- Removable front panel over a forklift's drive and electronics. It keeps hands and dust out and carries no load but a push by hand.
- Datum: x from the centre, y from the bulkhead's back (front is negative), z from the floor.
- Below: a steel deck, top at z = 230.
- Above: a console whose lower front edge is at y = -342, z = 1,167.
- Beside it: the side covers' edges, upright at x = ±324 up to z = 1,020, then spreading to x = ±397 at z = 1,165. The skins must run on smoothly across a 2 mm seam.
- Inside: two posts, their outer sides at x = ±240, reach y = -393 and hold the panel by four steel clips, at z = 300 and 850. The clips are bonded to its back and screwed to the posts' outer sides, which are reached with the side covers off.
- The skirt below reaches y = -460; stay behind that.
- Indoor use, painted white; 12 a year.

A large, light panel made twelve times a year suits vacuum forming: one simple tool and a sheet of ABS. An injection mould of this size would never pay.

The finished wall is 4 mm. A flat sheet that size would drum and flex, so the face bows at a radius of 1,800 mm, about 29 mm deep between the seams. The bow also lets the part leave the tool straight to the front.

At its middle the face stands at y = -443. In front of the posts it has curved back by 16 mm, which still leaves about 30 mm behind its 4 mm wall. Above z = 910 it leans back by 100 mm to meet the console. There the bow flattens, and the spreading edges wrap into the head's rounded corners, so the side covers continue the same surface.

The edge is routed after forming. It stops 1 mm short of the deck and leaves 2 mm at the other seams, which hides small differences between formed sheets. There are no screw holes in the visible face.

Left open, these seams would keep hands out but not dust. So the routed edges get a self-adhesive strip of soft sponge, 4 mm wide: 3 mm thick at the sides and top, squeezed to 2 mm, and 1.5 mm thick at the deck, squeezed to 1 mm. The strip and the clips are pieces of their own, and the model shows the bare panel.

The model, in CadQuery:

```python
"""Front cover."""

import math
import cadquery as cq

DECK_Z = 205
DECK_T = 25
DECK_TOP = DECK_Z + DECK_T
WALL, SEAM = 4, 2  # a sponge strip, stuck to the panel's edges, fills the seams
COVER_Z = 231
BROW_Z = 1166
SHOULDER_Z = 1275
COVER_HALF, COVER_TAPER, COVER_FRONT, COVER_BOW, COVER_CORNER = 463, 1.5, 443, 1800, 150
CROWN_Z, FACE_SLOPE, SIDE_SLOPE = 910, 0.78, 0.16  # the skin leans in above CROWN_Z, to these slopes at the brow
WHITE_HALF, FLARE_Z, FLARE_HALF = 323, 1020, 396


def skin_row(z):
    """Half width, front and bow radius of the head at a height."""
    run = BROW_Z - CROWN_Z
    u = min(max(z - CROWN_Z, 0), run) / run
    lean = run * u * u / 2 + max(z - BROW_Z, 0)
    half = COVER_HALF - (z - DECK_TOP) * math.tan(math.radians(COVER_TAPER)) - SIDE_SLOPE * lean
    return half, COVER_FRONT - FACE_SLOPE * lean, COVER_BOW / (1 - 0.98 * u * u * (3 - 2 * u))


def inset_row(z, wall):
    (half, front, bow), above, below = skin_row(z), skin_row(z + 1), skin_row(z - 1)
    return half - wall * math.hypot(1, (above[0] - below[0]) / 2), front - wall * math.hypot(1, (above[1] - below[1]) / 2), bow - wall


def skin_section(z, wall):
    half, front, bow = inset_row(z, wall)
    corner, back = COVER_CORNER - wall, 40
    side_y = bow - front - math.sqrt((bow - corner) ** 2 - (half - corner) ** 2)
    x = (half - corner) * bow / (bow - corner)
    y = bow - front - math.sqrt(bow**2 - x**2)
    return (
        cq.Workplane("XY", origin=(0, 0, z))
        .moveTo(-x, y)
        .threePointArc((0, -front), (x, y))
        .radiusArc((half, side_y), -corner)
        .lineTo(half, back)
        .lineTo(-half, back)
        .lineTo(-half, side_y)
        .radiusArc((-x, y), -corner)
        .close()
        .val()
    )


def skin(wall=0):
    """The head's outer body, or the room inside that wall."""
    sections = [skin_section(z, wall) for z in range(CROWN_Z - 23 * 32, SHOULDER_Z + 64, 32)]
    return cq.Workplane(obj=cq.Solid.makeLoft(sections))


def mirrored(path):
    return [(-p[0], *p[1:]) for p in path[::-1]]


def seam_line(by):
    """The seam between front cover and side cover, seen from the front: (x, z)."""
    return [(WHITE_HALF + by, COVER_Z), (WHITE_HALF + by, FLARE_Z), (FLARE_HALF + by, BROW_Z - SEAM / 2)]


front = (
    cq.Workplane("XZ", origin=(0, -100, 0))
    .polyline(seam_line(-SEAM / 2) + mirrored(seam_line(-SEAM / 2)))
    .close()
    .extrude(COVER_FRONT)
)

result = skin().cut(skin(WALL)).intersect(front)
```
